Both flat sides of a coffee robot's gripper show screws and bearing ends. One white cover design should close either side.

It sits on a 5 mm aluminium side plate. Measured from the tool face along the centreline, the plate runs from 10 to 107 mm; it is 72 mm wide at the start, 108 mm between 50 and 92 mm, and 80 mm at the end, with rounded corners. It has six M3 threads, at 27 mm (±34 from the centreline), 57 mm (±42) and 85 mm (±42). Links pass just behind it, so screws may enter by 4 mm at most.

Two M5 cap screws release the gripper. One stands in front of each plate on the centreline, at the 10 mm end, its axis 18.3 mm out from the plate and its head 8.5 mm across. A straight key must reach it. Splashes and daily wiping; 400 a year.

The cover is symmetrical about its centreline, so one mould serves both sides of both grippers. At 400 a year a small single-cavity tool pays, and white ABS comes out finished, with no paint for staff to wear off.

The M5 head begins 18.3 - 4.25 = 14.05 mm from the plate. I make the cover 13.5 mm high there, which clears it by half a millimetre. From that end the top slopes away at 3.5° to about 7.6 mm, so the key has more room and the hand is slimmer near the ware.

Walls are 2 mm with 1° of draft. The top edge has a 3 mm radius outside and 1 mm inside. Six hollow bosses sink the screw heads and leave 2 mm under them, so an M3 x 6 enters the plate by just 4 mm. The outline follows the plate's edge.

The part in FreeCAD (millimetres):

```python
"""Gripper cover."""

import math

import FreeCAD as App
import Part
from FreeCAD import Vector

CLEARANCE = {2: 2.4, 2.5: 2.9, 3: 3.4, 4: 4.5, 5: 5.5, 6: 6.6, 8: 9, 10: 11}

COVER_WALL = 2
COUPLING_T = 10
COVER_SCREWS = [(side * y, z) for side in (1, -1) for y, z in ((34, 27), (42, 57), (42, 85))]


def rounded(corners, inset, height):
    """A wire through (x, y, corner radius), counterclockwise, moved in by inset and up to height."""
    points = [Vector(x, y, height) for x, y, r in corners]
    arcs = []
    for i, (x, y, r) in enumerate(corners):
        before = (points[i] - points[i - 1]).normalize()
        after = (points[(i + 1) % len(points)] - points[i]).normalize()
        n1 = Vector(before.y, -before.x, 0)
        n2 = Vector(after.y, -after.x, 0)
        center = points[i] - (n1 + n2) * (r / (1 + n1.dot(n2)))
        middle = (n1 + n2).normalize()
        arcs.append([center + n * (r - inset) for n in (n1, middle, n2)])
    edges = []
    for i, arc in enumerate(arcs):
        edges.append(Part.Arc(*arc).toShape())
        edges.append(Part.LineSegment(arc[2], arcs[(i + 1) % len(arcs)][0]).toShape())
    return Part.Wire(edges)


def cheek_outline(inset, height):
    half = [(36, COUPLING_T, 4), (54, 50, 60), (54, 92, 20), (40, 107, 12)]
    return rounded(half + [(-y, z, r) for y, z, r in half[::-1]], inset, height)


COVER_H, COVER_SLOPE, COVER_SEAT = 13.5, 3.5, 2  # the screws end 1 short of the cheek's inner face, where the links pass


def cover_body(inset):
    height = COVER_H + 1
    top_inset = inset + height * math.tan(math.radians(1))
    body = Part.makeLoft([cheek_outline(inset, 0), cheek_outline(top_inset, height)], True, True)
    slope = App.Placement(Vector(0, COUPLING_T, COVER_H - inset), App.Rotation(Vector(1, 0, 0), -COVER_SLOPE))
    above = Part.makeBox(200, 200, 50, Vector(-100, -50, 0)).transformed(slope.toMatrix())
    return body.cut(above).Solids[0]


def fillet_roof(body, radius):
    roof = max(body.Faces, key=lambda f: f.CenterOfMass.z)
    return body.makeFillet(radius, roof.Edges)


def cover_hollow():
    """The room round the screws' bosses. The roof meets the walls in a radius of half a wall, and the bosses in a quarter"""
    hollow = fillet_roof(cover_body(COVER_WALL), COVER_WALL / 2)
    hollow = hollow.cut([Part.makeCone(4.7, 5, 16, Vector(x, y, 0)) for x, y in COVER_SCREWS]).Solids[0]
    roof = max(sorted(hollow.Faces, key=lambda f: f.Area)[-2:], key=lambda f: f.CenterOfMass.z)
    outer = roof.OuterWire
    edges = [e for w in roof.Wires if not w.isSame(outer) for e in w.Edges]
    return hollow.makeFillet(COVER_WALL / 4, edges)


part = fillet_roof(cover_body(0), 1.5 * COVER_WALL)
part = part.cut(cover_hollow())
part = part.cut([Part.makeCylinder(CLEARANCE[3] / 2, COVER_SEAT, Vector(x, y, 0)) for x, y in COVER_SCREWS])
part = part.cut([Part.makeCone(3.1, 3.4, 16, Vector(x, y, COVER_SEAT)) for x, y in COVER_SCREWS])

result = part
Part.show(result)
```
